Seal the lid over a robot's electronics bay against rain and hosing, IP65. The lid comes off for service.

The bay's four walls are 10 mm thick and form a frame of 378 × 344 mm outside; its centre is the datum. The lid is 3 mm aluminium sheet. Ten shoulder screws hold it, with shoulders 5 mm in diameter and 5 long that stop on the walls. This leaves a joint of 2 mm. They stand at (±92, ±167) and at (±184, −150, 0 and 150), so they are up to 184 mm apart. The walls' own bolts sit in eight counterbores 8 mm in diameter, which are open at the top of the walls, at (±120, ±167) and (±184, ±120).

One set per robot, 40 robots a year.

Thin sheet between screws 184 mm apart would bow over a hard seal and leak in the middle. The seal has to be soft and follow the lid, so I choose closed-cell EPDM foam, which doesn't soak up water.

The sheet is 3 mm thick. The screws' shoulders stop the lid at 2 mm, so the foam is always squeezed by a third, however hard someone tightens.

The frame covers the walls' full 10 mm. At the screws that leaves 2.5 mm of foam on each side of a 5 mm hole. The hole is as small as the shoulder, so the foam closes round it.

The eight counterbores of the walls' bolts can't stay open under the foam. At 8 mm across in a 10 mm wall, they would leave it only 1 mm to press on at each side, which is too little to trust against a hose. The bolts' heads lie 29 mm below the top of the wall, so I ask the walls' designer for eight aluminium plugs, 7.8 mm in diameter and 29 mm long. Each is set in sealant once its bolt is tight, stands on the bolt's head and ends flush with the top of the wall, where the sealant is wiped level. The foam is laid after that and has the full 10 mm to press on there, so its narrowest places are the 2.5 mm beside the screws. The walls don't have these plugs yet, and until they do, the seal can't be trusted against a hose.

It is cut in one piece by laser, so no corner joint can open.

The part in CadQuery (millimetres):

```python
"""Lid gasket, drawn in the robot's frame: the centre of the bay's walls lies at x = -35, y = 0, and their top at z = 275."""

import cadquery as cq

HULL_SIDE = 172
HOOD_TOP = 275
HOOD_REAR, HOOD_FRONT, HOOD_WALL = -224, 154, 10
HOOD_X, HOOD_HALF = (HOOD_REAR + HOOD_FRONT) / 2, (HOOD_FRONT - HOOD_REAR) / 2
HOOD_SIDE_SCREWS = [(x, s * (HULL_SIDE - HOOD_WALL / 2)) for s in (-1, 1) for x in (-92, 92)]
HOOD_END_SCREWS = [(s * (HOOD_HALF - HOOD_WALL / 2), y) for s in (-1, 1) for y in (-150, 0, 150)]
LID_FOAM = 3  # shoulder screws let the lid squeeze its foam by a third

LID_SCREWS = HOOD_SIDE_SCREWS + HOOD_END_SCREWS

base = cq.Workplane("XY", origin=(HOOD_X, 0, HOOD_TOP))
opening = (
    base.rect(2 * (HOOD_HALF - HOOD_WALL), 2 * (HULL_SIDE - HOOD_WALL))
    .extrude(LID_FOAM)
    .edges("|Z")
    .fillet(2)
)
screws = base.pushPoints(LID_SCREWS).circle(5 / 2).extrude(LID_FOAM)

result = (
    base.rect(2 * HOOD_HALF, 2 * HULL_SIDE)
    .extrude(LID_FOAM)
    .edges("|Z")
    .fillet(2)
    .cut(opening)
    .cut(screws)
)
```
